- Holds a controller board upright beside a gear motor and leads off the heat of its motor bridge. 3,000 a year.
- Datum: motor axis on the underside of the plate that carries everything; x toward the board, depths measured down.
- Plate: M2.5 threads at (8.75, ±13), in seats 0.5 mm deep.
- Motor: 24 mm across, 46 mm deep. Its encoder, also 24 mm across, goes on below it to depth 60.
- Board: 31 x 58 x 1.2 mm, back face at x = 15.75. M2.5 screws at y = ±9.5, depth 50, and y = 0, depth 10.5.
- Bridge: at y = 7, depth 30.5; a soft pad behind it needs about 1.25 mm of room.
- Sockets on the board's back lie below depth 57.
- The surrounding housing is 33 mm wide inside.
- Load: the board's weight under robot motion.

Only 3.75 mm lies between motor and board, so the carrier is sheet: 1.5 mm 5052-H32, which bends without cracking and conducts heat. It is laser cut, and both tabs are bent in one stroke. The tabs' screw holes are drilled after that: they start 1.05 mm from the bend, where 3 mm is usual, and would be pulled oval.

The sheet stands 0.75 mm off the motor and 1.5 mm behind the board, which leaves room for the pad and a thin insulating film. It is 32 mm wide and ends at depth 55.5, above the sockets.

Two tabs reach under the plate on either side of the gearhead. A 16 mm notch between them runs 4.5 mm down, past the bend, so only the tabs are bent. Their inner corners would cut into the round motor, so each is bevelled by 4.5 mm and clears it by 0.55 mm.

Clinched M2.5 standoffs give the board steel threads, which 1.5 mm of soft sheet could not.

The model, in CadQuery:

```python
"""Board carrier. As clinched: each standoff's head has sunk in, and has driven the sheet into its groove.

BRACKET_X and BRACKET_SCREW_X are measured from the housing's middle, which lies 3.25 mm from the motor axis toward the board;
BRACKET_FOOT and BOARD_LEVEL are measured up from the housing's base, 68.5 mm below the plate's underside.
"""

import math

import cadquery as cq

SCREWS = {
    2: dict(pitch=0.4, clear=2.4, bore=4.2, head=3.8, key=1.5, cone=4.5),
    2.5: dict(pitch=0.45, clear=2.9, bore=5.0, head=4.5, key=2.0, cone=5.6),
    3: dict(pitch=0.5, clear=3.4, bore=6.0, head=5.5, key=2.5, cone=6.7),
    4: dict(pitch=0.7, clear=4.5, bore=7.5, head=7.0, key=3.0, cone=9.0),
}
BODY_H = 64
COVER_T = 4.5
SEAT_DEEP = 0.5
BOARD_LEVEL = 5.5
BOARD_HOLES = [(-9.5, 13), (9.5, 13), (0, 52.5)]
BRACKET_X, BRACKET_T, BRACKET_R, BRACKET_FLANGE, BRACKET_FOOT = 9.5, 1.5, 1.5, 9, 13
BRACKET_W, BRACKET_CORNER, NOTCH_W, NOTCH_DEEP, NOTCH_R, TAB_BEVEL = 32, 2, 16, 4.5, 1, 4.5
BRACKET_SCREW = 2.5
BRACKET_SCREW_X = 5.5
BRACKET_SCREW_Y = 26
STANDOFF_D = 4.2
STANDOFF_HEX = 4.8
STANDOFF_HEAD_T = 0.3
CLINCH_D = 3.7
CLINCH_W = 0.6
BODY_TOP = COVER_T + BODY_H
BRACKET_TOP = BODY_TOP + SEAT_DEEP
BRACKET_SCREWS = [(BRACKET_SCREW_X, k * BRACKET_SCREW_Y / 2) for k in (-1, 1)]
STANDOFFS = [(y, z + BOARD_LEVEL - BRACKET_TOP) for y, z in BOARD_HOLES]


def carrier_blank():
    """Hangs from two seats in the drive plate by its tabs beside the gearhead: x from its back, z from its top."""
    drop, outer, tip = BRACKET_TOP - BRACKET_FOOT, BRACKET_R + BRACKET_T, BRACKET_T - BRACKET_FLANGE
    notch = cq.Workplane("XY").box(2 * BRACKET_FLANGE, NOTCH_W, 2 * NOTCH_DEEP).edges("|X").fillet(NOTCH_R)
    return (
        cq.Workplane("XZ")
        .moveTo(0, -drop)
        .lineTo(BRACKET_T, -drop)
        .lineTo(BRACKET_T, -outer)
        .tangentArcPoint((BRACKET_T - outer, 0), relative=False)
        .lineTo(tip, 0)
        .lineTo(tip, -BRACKET_T)
        .lineTo(-BRACKET_R, -BRACKET_T)
        .tangentArcPoint((0, -BRACKET_T - BRACKET_R), relative=False)
        .close()
        .extrude(BRACKET_W / 2, both=True)
        .edges("(|X and <Z) or (|Z and <X)")
        .fillet(BRACKET_CORNER)
        .cut(notch)
        .edges("|Z and <X")
        .filter(lambda e: abs(e.Center().y) < NOTCH_W / 2 + 1)
        .chamfer(TAB_BEVEL)
        .copyWorkplane(cq.Workplane("XY"))
        .pushPoints([(x - BRACKET_X, y) for x, y in BRACKET_SCREWS])
        .hole(SCREWS[BRACKET_SCREW]["clear"], BRACKET_T)
        .copyWorkplane(cq.Workplane("YZ", origin=(BRACKET_T, 0, 0)))
        .pushPoints(STANDOFFS)
        .hole(STANDOFF_D, BRACKET_T)
    )


heads = (
    cq.Workplane("YZ")
    .pushPoints(STANDOFFS)
    .polygon(6, STANDOFF_HEX / math.cos(math.pi / 6))
    .extrude(STANDOFF_HEAD_T)
)
clinches = (
    cq.Workplane("YZ", origin=(STANDOFF_HEAD_T, 0, 0))
    .pushPoints(STANDOFFS)
    .circle(STANDOFF_D / 2)
    .circle(CLINCH_D / 2)
    .extrude(CLINCH_W)
)

result = carrier_blank().cut(heads).union(clinches)
```
